A soft key pad closes the top of a robot's wrist cover. This trim frames the pad, keeps its edge down and gives the head a blue mark that can be seen across a room. Heights are from the cover's crown, radii from the wrist's axis.

- The crown is flat, in PC-ABS, without holes, and ends at radius 37.
- The pad's edge is at radius 33.35 and its top at 5.5.
- The pad's foot runs out to radius 34.05 and is 1.4 high. It must be trapped, yet peel out by hand for service.
- A tab on the pad, 43° wide, crosses the trim to the outside.
- It sees hand pressure, wiping and splashes.
- 1,500 a year.

I make it an open ring in blue-tinted polycarbonate, injection moulded, since PC bonds well to a PC-ABS crown and no screw has to pierce the lid. It spans 316°; the 44° gap leaves half a degree on either side of the pad's tab.

The bore is 67 mm, 0.15 clear of the pad just above its foot and a little more at the top. At the foot a rebate 0.7 deep and 1.4 high opens inward and downward. In the mould it is no undercut, so the tool needs no slides. Once the ring is bonded down, the crown closes the rebate into a groove that holds the pad's foot. A ring of 2.7 mm width is left for the adhesive.

Outside, it starts at radius 36.9, just within the crown's edge, and draws in to 36.4 at the top, which gives draft. It stands 5.5 mm high, level with the pad, with its top outer edge broken by 0.6.

CAD program (FreeCAD, mm):

```python
"""Blue rim. Z runs up the wrist's axis; the cover's crown, from which the brief counts its heights, is at z = 80."""

import math
import FreeCAD as App
import Part
from FreeCAD import Vector

HEAD_TOP = 80
HEAD_CROWN = [(40, 74), (37.6, 77), (37, HEAD_TOP)]  # radius, height
RIM_TOP = 85.5
RIM_BORE = 67
RIM_GAP = 44
RIM_CATCH, RIM_SLOT = 0.7, 1.4  # depth and height of the slot under the rim that the pad's foot is tucked into


def chamfered(profile):
    """(radius, z) corners; a third number breaks that corner by so much."""
    out = []
    for before, corner, after in zip(profile[-1:] + profile[:-1], profile, profile[1:] + profile[:1]):
        if len(corner) == 2:
            out.append(corner)
        else:
            out += [tuple(c + (n - c) * corner[2] / math.dist(corner[:2], near[:2]) for c, n in zip(corner[:2], near)) for near in (before, after)]
    return out


start = RIM_GAP / 2
sweep = 360 - RIM_GAP
bore = RIM_BORE

foot = [(bore / 2, HEAD_TOP + RIM_SLOT), (bore / 2 + RIM_CATCH - 0.05, HEAD_TOP + RIM_SLOT), (bore / 2 + RIM_CATCH, HEAD_TOP)]
profile = chamfered([*foot, (HEAD_CROWN[-1][0] - 0.1, HEAD_TOP), (HEAD_CROWN[-1][0] - 0.6, RIM_TOP, 0.6), (bore / 2 + 0.15, RIM_TOP)])
points = [Vector(r, 0, z) for r, z in profile]
face = Part.Face(Part.makePolygon(points + points[:1]))
face.rotate(Vector(0, 0, 0), Vector(0, 0, 1), start)
arc = face.revolve(Vector(0, 0, 0), Vector(0, 0, 1), sweep)

result = arc
Part.show(result)
```
